Under a drone's hub plate, 87.5 mm above a deck, two battery packs of 160 x 76 x 76 mm, their long edges rounded to a radius of 10 mm, slide in from behind, side by side with centres 78.6 mm apart, on runners 3 mm high and 8 mm wide, 16 and 63 mm to each side of the hub's axis. The packs' front ends lie 92 mm ahead of the hub's axis. Design the housing round them. It also braces four 9.5 mm posts between plate and deck, which stand 58 mm ahead of and behind the hub's axis and 86.5 mm to each side. The 6.5 kg carried by the deck sways with 64 N at 1 g. Both plates can be drilled for M3 screws wherever the housing wants them. Foam pads, 30 x 10 mm and squeezed to 2 mm, lie between each pack and the side and top. The packs need air from the front, and five thin leads run down the front face. Used outdoors; 60 a year.

Walls, roof, pad guides and screw bosses in one piece would need a costly mould; at 60 a year, PA12 printed from powder makes them without one.

The side walls and roof are 2 mm thick and set 2 mm off the packs for the pads. Two side walls, 160 mm long, take the 64 N fore and aft at about 0.1 MPa in shear; sideways the front wall braces the posts. The side walls pass 0.4 mm inside the posts. A 1.6 mm wall keeps the packs apart.

Seven inserts fasten it to the plate and nine to the deck. The lower bosses are short studs with tapered tops that fit under the packs' rounded edges. A ramp behind each pad leads the pack on without peeling the foam.

Air comes in at the front, below and above the packs, to leave by the open rear. Slots in the middle of the front wall would let none in: the packs' flat ends lie against it and would cover them. So the wall has two gaps for each pack: one 36 mm wide and 6 mm high at the deck, between its runners, whose lower 3 mm lead under the pack, and one 46 mm wide and 4.5 mm high between roof and plate, in line with the roof window. What is left of the wall's upper edge takes the 64 N sideways at about 0.5 MPa in shear. Two large roof windows save weight. A small comb on the front holds the leads.

The model, in FreeCAD:

```python
"""Lower body. Front, sides and middle wall of the battery bay. Screwed to hub and deck, they brace the posts.

x points aft from the hub's axis, and the part stands on z = 0, the deck's top. LOWER_TOP, LOWER_BOTTOM, DECK_TOP, PACK_BOTTOM and BAY_ROOF
count from the centre plane of the drone's arms, 108 mm above the deck.
"""

import FreeCAD as App
import Part
from FreeCAD import Vector

UP = Vector(0, 0, 1)
DOWN = Vector(0, 0, -1)
AFT = Vector(1, 0, 0)
SIDES = (1, -1)
HUB_SHEET = 1.52
INSERT_D = 4


def pair(x, y):
    return [(x, s * y) for s in SIDES]


LOWER_TOP = -19
LOWER_BOTTOM = LOWER_TOP - HUB_SHEET
DECK_TOP = -108
BAY_H = LOWER_BOTTOM - DECK_TOP
DECK_FRONT = -97
PACK_L, PACK_W, PACK_H, PACK_FRONT, PACK_Y = 160, 76, 76, -92, 39.3
MAT_T = 3
PACK_BOTTOM = DECK_TOP + MAT_T
LINER, LINER_FITTED = (30, 10, 3), 2  # foam pads take up the packs' sizes with 9 N each: a pack slides at about 35 N
LINER_X, LINER_IN, LINER_RAMP, LINER_GUARD = PACK_FRONT + PACK_L / 2, 17, 14, 1.6
BAY_HALF, BAY_ROOF, BAY_WALL, BAY_REAR = PACK_Y + PACK_W / 2 + LINER_FITTED, PACK_BOTTOM + PACK_H + LINER_FITTED, 2, 66
DIVIDER_T, ROOF_WINDOW_Y, ROOF_WINDOW, BAY_VENT_Y, BAY_VENT = 1.6, 31, (134, 46), 39.5, (36, 6)  # the vents at the deck lie between each pack's runners
WALL_SCREWS, BODY_BOSS, BODY_HOLE = [p for x in (-86, -25, 25) for p in pair(x, BAY_HALF + BAY_WALL / 2)], (7, 8), 5.6
BODY_SCREWS, FLOOR_SCREWS = WALL_SCREWS + [(PACK_FRONT - BAY_WALL / 2, 0)], WALL_SCREWS + [(x, 0) for x in (-88, -3, 61)]  # from the hub and from the deck
COMB_X, FRONT_LEADS = DECK_FRONT - 3, {"radio power": (-12, 2.4), "gimbal signal": (-6, 2), "gimbal power": (0, 3), "radio signal": (8, 2), "control antenna": (15, 2)}  # y and diameter


def span(middle, size):
    return (middle - size / 2, middle + size / 2)


def block(x, y, z):
    """A box between limits."""
    return Part.makeBox(x[1] - x[0], y[1] - y[0], z[1] - z[0], Vector(x[0], y[0], z[0]))


def rounded(box, radius):
    """A box with its upright edges rounded, except at the bay's open rear."""
    edges = [e for e in box.Edges if e.BoundBox.ZLength > 1 and e.CenterOfMass.x < BAY_REAR - 0.1]
    return box.makeFillet(radius, edges)


def cylinders(points, z, diameter, height):
    """Upright cylinders that stand on z."""
    return [Part.makeCylinder(diameter / 2, height, Vector(x, y, z), UP) for x, y in points]


def liner_seats():
    """On the bay's side wall and roof, at the middle of each pack: the place, and the direction out of the material."""
    seats = []
    for s in SIDES:
        seats.append((Vector(LINER_X, s * BAY_HALF, PACK_BOTTOM + PACK_H / 2 - DECK_TOP), Vector(0, -s, 0)))
        seats.append((Vector(LINER_X, s * (BAY_HALF - LINER_IN), BAY_ROOF - DECK_TOP), DOWN))
    return seats


front, roof = PACK_FRONT - BAY_WALL, BAY_ROOF - DECK_TOP
boss, boss_h = BODY_BOSS[0] / 2, BODY_BOSS[1]

# it fits under the packs' round edges
profile = [(0, 0), (boss, 0), (boss, BODY_HOLE), (boss / 2, boss_h), (0, boss_h), (0, 0)]
foot = Part.Face(Part.makePolygon([Vector(r, 0, z) for r, z in profile])).revolve(Vector(0, 0, 0), UP, 360)

body = rounded(block((front, BAY_REAR), (-BAY_HALF - BAY_WALL, BAY_HALF + BAY_WALL), (0, BAY_H)), 5)
openings = [
    rounded(block((PACK_FRONT, BAY_REAR + 1), (-BAY_HALF, BAY_HALF), z), 3)
    for z in ((0, roof), (roof + BAY_WALL, roof + BAY_WALL + BAY_H))
]
for s in SIDES:
    window_y = span(s * ROOF_WINDOW_Y, ROOF_WINDOW[1])
    openings.append(rounded(block(span((front + BAY_REAR) / 2, ROOF_WINDOW[0]), window_y, (0, BAY_H)), 10))
    # air below the packs, whose ends cover the wall's middle
    openings.append(block((front, PACK_FRONT), span(s * BAY_VENT_Y, BAY_VENT[0]), (-BAY_VENT[1], BAY_VENT[1])))
    # and above them, over the roof and in through its windows
    openings.append(block((front, PACK_FRONT), window_y, (roof + BAY_WALL, BAY_H + 1)))
body = body.cut(openings)

additions = [block((front, BAY_REAR), (-DIVIDER_T / 2, DIVIDER_T / 2), (0, roof))]
guard = LINER[0] / 2 + 0.5
for seat, out in liner_seats():  # ramps lead the pack on to the pads
    across = out.cross(AFT)
    start = seat - across * (LINER[1] / 2)
    outline = [(guard, 0), (guard + LINER_RAMP, 0), (guard + 2, LINER_GUARD), (guard, LINER_GUARD), (guard, 0)]
    ramp = Part.Face(Part.makePolygon([start + AFT * x + out * h for x, h in outline]))
    additions.append(ramp.extrude(across * LINER[1]))
additions += [foot.translated(Vector(x, y, 0)) for x, y in FLOOR_SCREWS]
additions += cylinders(BODY_SCREWS, roof, 2 * (boss + 0.5), BAY_H - roof)
additions.append(block((COMB_X - 0.8, front), (-17, 20), (8, 16)))  # a comb that the leads snap into
body = body.multiFuse(additions)

holes = cylinders(FLOOR_SCREWS, 0, INSERT_D, BODY_HOLE) + cylinders(BODY_SCREWS, BAY_H - BODY_HOLE, INSERT_D, BODY_HOLE)
for y, diameter in FRONT_LEADS.values():
    holes += cylinders([(COMB_X, y)], 8, diameter + 0.2, 8)

result = body.cut(holes).removeSplitter()
Part.show(result)
```
